Two of these rods guide each spring-loaded plate jaw of a laboratory instrument, and with two jaws in each we need 800 a year. Measured from the jaw's back face with the jaw shut on a plate, a guide block with 6 mm bores begins 25 mm behind it and is 24 mm long, and a cross bar is screwed to the rods' far ends and must stay about 1 mm clear of the block; M3 screws hold the jaw and the bar. The jaw moves 5 mm to open, a spring of 6.6 mm inside diameter sits on each rod and presses with up to 8 N, and water and ethanol may reach the parts.

The guide block ends 25 + 24 = 49 mm behind the jaw, and the cross bar needs 1 mm more, so the rod is 50 mm long. Both ends are square faces with an M3 thread 9 mm deep, which makes the rod the same either way round.

The bore is 6 mm and I make the rod 5.92 mm. With 0.08 mm of play over 24 mm of guide, one rod can tilt by 0.0033, or about 0.1 mm over the 25 mm to the jaw. That is close enough for a jaw and still loose enough for two rods to slide side by side without jamming. The spring keeps 0.3 mm of room all round.

The material is 303 stainless, which cuts and taps easily and needs no coating that would wear in the bore. The bar is cut, faced and tapped, then ground centreless to size and passivated.

The part in build123d (millimetres):

```python
"""Jaw rod."""

from functools import cache
from build123d import *

X, Y, Z = Vector(1, 0, 0), Vector(0, 1, 0), Vector(0, 0, 1)
PITCH = {3: 0.5, 4: 0.7, 5: 0.8, 6: 1, 8: 1.25, 10: 1.5}
ROD_L = 50
ROD_D = 5.92
ROD_THREAD = (3, 9)


def on(point, way=Z, across=None):
    return Location(Plane(point, x_dir=across or (Y if way.X else X), z_dir=way))


def up(points, z):
    return [on((x, y, z)) for x, y in points]


def down(points, z):
    return [on((x, y, z), -Z) for x, y in points]


def pegs(spots, d, long, mode=Mode.ADD):
    with Locations(*spots):
        Cylinder(d / 2, long, align=(Align.CENTER, Align.CENTER, Align.MIN), mode=mode)


def disc(d, zs, mode=Mode.ADD):
    pegs([Pos(0, 0, zs[0])], d, zs[1] - zs[0], mode)


def holes(spots, d, depth=None):
    with Locations(*spots):
        Hole(d / 2, depth)


def tapped(spots, d, depth):
    holes(spots, d, depth)
    holes(spots, round(d - PITCH[d] + 0.01, 1), depth + 3 * PITCH[d])


@cache
def make_jaw_rod():
    with BuildPart() as p:
        disc(ROD_D, (0, ROD_L))
        tapped(down([(0, 0)], 0) + up([(0, 0)], ROD_L), *ROD_THREAD)
    return p.part


result = make_jaw_rod()
```
